A delivery van of 1,680 kg laden needs a cross beam over the ends of its two frame rails, front and rear; with 3,000 vans that is 6,000 a year, exposed to road salt. Measured from the van's centre line, the rail ends and the road, the steel rails are channels 50 mm wide, 100 high and 4 thick, open toward each other, centred 270 mm to each side at a height of 410, and the bumper's skin leaves 67 mm of depth. The front beam holds a 32 mm round tow socket, 282 mm to the right at a height of 398, and from its underside hangs a light carrier on four M6 screws, 100 and 305 mm to each side and 29 mm ahead of the rail ends; the rear beam meets a stay 320 mm to each side, and either must take 8 kN, at the socket or as a shunt at its middle.

The shunt is the worst bending case: 8 kN at the middle of the 586 mm between the rails' webs gives 1.17 kN m. A rectangular tube of S355, 80 mm high, 40 deep and 3 thick, has 8,900 mm³ of section modulus in that direction with its rounded corners, so it sees about 131 MPa. It fits the 67 mm of depth. Centred at a height of 405, it lies between the rails' flanges and meets only the ends of their webs, so it is welded along both sides of each web.

Stock tube needs only sawing and drilling. It is cut to 640 mm, so its ends meet the stays. The 32 mm hole goes through both walls, so that the tow socket can be welded to each instead of pulling on one thin wall. Four 9 mm holes in the lower wall take M6 rivet nuts, since nobody can reach a loose nut inside the tube. Front and rear are the same piece; the rear one leaves these holes empty. Paint goes on after welding.

The model, in FreeCAD:

```python
"""Bumper beam. The front one has a light carrier under it.
It is drawn about its own middle: z runs to the van's left, x to the rear and y up.
Places in the constants are on the van: x to the left, y to the rear from the front axle, z up from the road."""

import FreeCAD as App
import Part
from FreeCAD import Vector

TOW_CAP = (-282, 398, 58, 66)
RIVET_NUT_HOLE = 9
RAIL_ENDS = (-470, 2830)
BEAM = (640, 40, 80)
BEAM_Z = 405
STRIP_SCREWS = [(x, -499) for x in (-305, -100, 100, 305)]
X, Y = Vector(1, 0, 0), Vector(0, 1, 0)


def rounded_bar(w, h, r, length):
    """A bar about z with rounded long edges."""
    bar = Part.makeBox(w, h, length, Vector(-w / 2, -h / 2, -length / 2))
    return bar.makeFillet(r, [e for e in bar.Edges if e.BoundBox.ZLength > length / 2])


def square_tube(w, h, wall, length):
    """A sawn tube about z."""
    outer = rounded_bar(w, h, 1.5 * wall, length)
    return outer.cut(rounded_bar(w - 2 * wall, h - 2 * wall, wall / 2, length))


TOW_SOCKET = (32, 62, 28)  # diameter, length, thread; welded to both walls of the beam

beam = square_tube(BEAM[1], BEAM[2], 3, BEAM[0])
holes = [Part.makeCylinder(TOW_SOCKET[0] / 2, 2 * BEAM[1], Vector(-BEAM[1], TOW_CAP[1] - BEAM_Z, TOW_CAP[0]), X)]
for x, y in STRIP_SCREWS:
    spot = Vector(y - RAIL_ENDS[0] + BEAM[1] / 2, -BEAM[2], x)
    holes.append(Part.makeCylinder(RIVET_NUT_HOLE / 2, BEAM[2], spot, Y))

result = beam.cut(holes)
Part.show(result)
```
